This part grips the lower end of a fuse tube and hangs it on a folding toggle. Outdoors, 2,000 a year.

- Datum: the toggle's pivot axis. x runs up the tube, z toward it.
- Tube: 32 mm epoxy glass, axis at z = 34, ending at x = -22. Gas recoil tries to slide it through the grip.
- Pivot: M6 bolt through a bush 11.4 mm long. The toggle turns on the bush and must stay free.
- Release hooks: two, 1.5 mm thick and 11.4 mm apart inside. They bear down at z = 9, x = -44.5 to -42, with about 90 N in all.
- Spring hook: 3 mm wire, parallel to the pivot, at x = -26, z = 10.5.
- Toggle hub: 18 mm in diameter at x = -34, z = -8. It can swing 12° toward the tube.
- At the end of its fall, the tube must land through this part on an iron rib 12 mm wide, 28 mm from the tube's axis on the side away from the pivot.

A single 2 mm strip of S235, laser cut, bent and galvanised, wraps the tube and ends in two legs. It touches the tube over 111° on each side and is 34 mm long there. The legs are formed 12 mm apart. The pivot bolt draws them in by 0.6 mm until they bear on the bush, so one bolt clamps the tube without pinching the toggle. Friction alone would slip in the recoil, so the band is fitted on wet epoxy.

Opposite the legs the strip rises into a narrow loop whose top is 28 mm from the tube's axis. It lands on the rib, so the iron never strikes the glass.

Each leg has an arm reaching back to x = -44.5, with a step that gives the release hook 2.5 mm of lap. The arms are cut away in a 9 mm radius where the hub can swing. Holes are 6.4 mm for the pivot bolt, a close fit, and 3.3 mm for the spring.

CAD program (FreeCAD, mm):

```python
"""Collar. A band with a loop on top; its legs carry the toggle's pivot, and their arms reach under the release hooks.

The origin is the axis of the toggle's hub, so the pivot lies at x = 34, z = 8.
"""

import math

import FreeCAD as App
import Part
from FreeCAD import Vector

AXIS_Z = 42
TUBE_D = 32
COLLAR_X, COLLAR_L, COLLAR_T, COLLAR_GAP, COLLAR_LOOP, COLLAR_WRAP, CLOSE_FIT = 34, 34, 2, 12, (7, 10), (-50, 61), 6.4
PIVOT_AT = (34, 8)
CATCH_AT, CATCH_LAP = (-10.5, 17), 2.5  # the arms' tip and step (x, z), and the release hooks' lap on them
HUB_D = 18
BUFFER_TRAVEL = 12
FOLD_WIRE = 3
ANCHOR_AT = (8, 18.5)
LOOP_Z = AXIS_Z + TUBE_D / 2 + COLLAR_LOOP[1] + COLLAR_T


def across(point, d):
    """Cylinder along y through the whole collar, at point (x, z)."""
    return Part.makeCylinder(d / 2, 2 * TUBE_D, Vector(point[0], -TUBE_D, point[1]), Vector(0, 1, 0))


def outline(*corners):
    """Polygon of corners (x, y) or (x, y, radius)."""
    points = [Vector(c[0], c[1], 0) for c in corners]
    starts, ends, arcs = [], [], []
    for i, corner in enumerate(corners):
        p = points[i]
        if len(corner) == 2:
            starts.append(p)
            ends.append(p)
            arcs.append(None)
            continue
        radius = corner[2]
        a = (points[i - 1] - p).normalize()
        b = (points[(i + 1) % len(points)] - p).normalize()
        angle = a.getAngle(b) / 2
        reach = radius / math.tan(angle)
        middle = p + (a + b).normalize() * (radius / math.sin(angle) - radius)
        starts.append(p + a * reach)
        ends.append(p + b * reach)
        arcs.append(Part.Arc(starts[i], middle, ends[i]).toShape())
    edges = []
    for i, arc in enumerate(arcs):
        edges.append(Part.LineSegment(ends[i - 1], starts[i]).toShape())
        if arc:
            edges.append(arc)
    return Part.Face(Part.Wire(edges))


r, gap, loop = TUBE_D / 2, COLLAR_GAP / 2, COLLAR_LOOP[0] / 2
low, high = (math.radians(a) for a in COLLAR_WRAP)


def band_side(t):
    """Corners of the band's face at distance t from its inside, from one leg over the loop to the other."""
    apex = (r + t) / math.cos((high - low) / 2)
    half = [(gap + t, -2 * AXIS_Z),
            (gap + t, (r + t - (gap + t) * math.cos(low)) / math.sin(low), 2 * COLLAR_T - t),
            (apex * math.cos((low + high) / 2), apex * math.sin((low + high) / 2), r + t),
            (loop + t, (r + t - (loop + t) * math.cos(high)) / math.sin(high), 2 * COLLAR_T - t),
            (loop + t, r + COLLAR_LOOP[1] + t, 2.4 + t)]
    return half + [(-c[0],) + c[1:] for c in reversed(half)]


left, right, (tip, seat) = COLLAR_X - COLLAR_L / 2, COLLAR_X + COLLAR_L / 2, CATCH_AT

section = outline(*(band_side(0) + band_side(COLLAR_T)[::-1]))
section.Placement = App.Placement(Vector(-right, 0, AXIS_Z), App.Rotation(Vector(1, 1, 1), 120))  # x to y, y to z
band = section.extrude(Vector(2 * right, 0, 0))

# arms
profile = outline((right, LOOP_Z), (left, LOOP_Z), (left, 22.5, 1), (-4, 22.5, 4), (tip + CATCH_LAP + 1, seat, 0.5), (tip, seat, 0.5), (tip, 12, 1),
                  (left, 12, 4), (22, -2, 8), (42, -2, 8), (46, 16, 4), (right, 22, 2))
profile.Placement = App.Placement(Vector(0, TUBE_D, 0), App.Rotation(Vector(1, 0, 0), 90))
arms = profile.extrude(Vector(0, -2 * TUBE_D, 0))

pivot = Vector(PIVOT_AT[0], 0, PIVOT_AT[1])
hub = pivot - App.Rotation(Vector(0, 1, 0), BUFFER_TRAVEL).multVec(pivot)
arms = arms.cut(across((hub.x, hub.z), HUB_D))

collar = band.common(arms)
for place, d in ((PIVOT_AT, CLOSE_FIT), (ANCHOR_AT, FOLD_WIRE + 0.3)):
    collar = collar.cut(across(place, d))

result = collar.removeSplitter()
Part.show(result)
```
